Design the carrier on which a field robot's electronics are wired up at the bench and lowered in as one unit. x runs from the drive axle, y from the centreline.

- It rests on two welded boxes, tops at z = 234, inner edges at y = ±158. Their M4 threads at x = -90 and 20, y = ±178 may be 0.3 mm out.
- It passes a hatch from x = -150, 400 mm wide. A battery starts at x = 51.
- M4 units: computer, 44 x 120 pattern at (-99, 0); stepper driver, 110 apart in x at (-70, -125); contactor, 56 apart in y at (0, 121); fuse block, 66 apart in y at (-103, 116).
- Controller board: four pressed standoffs for 4.2 mm holes, 78 x 138 at (-13, 0).
- Leads pass down through 25 mm grommet holes at (14, -120) and (-55, 118).
- Load 1 kg, 50 N on jolts. 200 a year.

One flat sheet between the boxes suits units that all screw on from above. I use 2 mm 5052, laser-cut so that every hole comes with the outline, then folded and anodised.

The plate is 182 x 380 mm, 10 mm inside the hatch at the back and at each side, and 9 mm from the battery. It spans 316 mm between the boxes. Left flat, it would sag about 4 mm under a 50 N jolt. Folding up the two edges that run across the span, to 13 mm overall, makes it some 18 times stiffer, so the sag drops to about 0.2 mm.

The units' holes are 5.4 mm for pressed-in M4 nuts, so nobody has to hold a nut underneath. The four holes over the boxes are 5.2 mm for M4, which takes up the welded boxes' error.

CAD program (FreeCAD, mm):

```python
"""Electronics plate.

x and y are the brief's; z = 0 is the underside, which rests on the boxes at the brief's z = 234.
"""

import FreeCAD as App
import Part
from FreeCAD import Vector

SKIN = 2
LOOSE_M4 = 5.2  # where the threads lie in welded or folded work
CLINCH = {4: (5.4, 7.9, 2), 5: (6.4, 8.7, 2), 6: (8.7, 11, 4)}  # shank, body, height
LARGE_PORT = 25
TRAY_BACK = -140
TRAY_FRONT = 42
TRAY_HALF = 190
TRAY_HOLES = [(x, y) for x in (-90, 20) for y in (-178, 178)]
TRAY_PORTS = [(14, -120), (-55, 118)]
BOARD_AT = (-13, 0)
BOARD_HOLES = (78, 138)
COMPUTER_AT, COMPUTER_HOLES = (-99, 0), (44, 120)
STEPPER_DRIVER_AT, STEPPER_DRIVER_HOLES = (-70, -125), 110
CONTACTOR_AT, CONTACTOR_HOLES = (0, 121), 56
FUSE_AT, FUSE_HOLES = (-103, 116), 66
SIDES = (-1, 1)


def grid(centre, spacing):
    """The four corners of a hole pattern."""
    return [(centre[0] + i * spacing[0] / 2, centre[1] + j * spacing[1] / 2) for i in SIDES for j in SIDES]


def holes(d, points, depth):
    """Plain holes from the underside up, as cylinders to cut."""
    return [Part.makeCylinder(d / 2, depth, Vector(x, y, 0)) for x, y in points]


def round_bottomed(x0, x1, half, z0, z1, radius):
    """A block from -half to half in y, with its two lower edges along y rounded."""
    block = Part.makeBox(x1 - x0, 2 * half, z1 - z0, Vector(x0, -half, z0))
    edges = [e for e in block.Edges
             if abs(e.CenterOfMass.y) < 1e-6 and abs(e.CenterOfMass.z - z0) < 1e-6]
    return block.makeFillet(radius, edges)


TRAY_UNIT_HOLES = (grid(COMPUTER_AT, COMPUTER_HOLES)
                   + [(STEPPER_DRIVER_AT[0] + s * STEPPER_DRIVER_HOLES / 2, STEPPER_DRIVER_AT[1]) for s in SIDES]
                   + [(CONTACTOR_AT[0], CONTACTOR_AT[1] + s * CONTACTOR_HOLES / 2) for s in SIDES]
                   + [(FUSE_AT[0], FUSE_AT[1] + s * FUSE_HOLES / 2) for s in SIDES])

# the bends have an inside radius of SKIN
outside = round_bottomed(TRAY_BACK, TRAY_FRONT, TRAY_HALF, 0, 13, 2 * SKIN)
inside = round_bottomed(TRAY_BACK + SKIN, TRAY_FRONT - SKIN, TRAY_HALF + 1, SKIN, 13 + 1, SKIN)
plate = outside.cut(inside)

plate = plate.cut(holes(LOOSE_M4, TRAY_HOLES, SKIN)
                  + holes(CLINCH[4][0], TRAY_UNIT_HOLES, SKIN)
                  + holes(4.2, grid(BOARD_AT, BOARD_HOLES), SKIN)
                  + holes(LARGE_PORT, TRAY_PORTS, SKIN))

result = plate.removeSplitter()
Part.show(result)
```
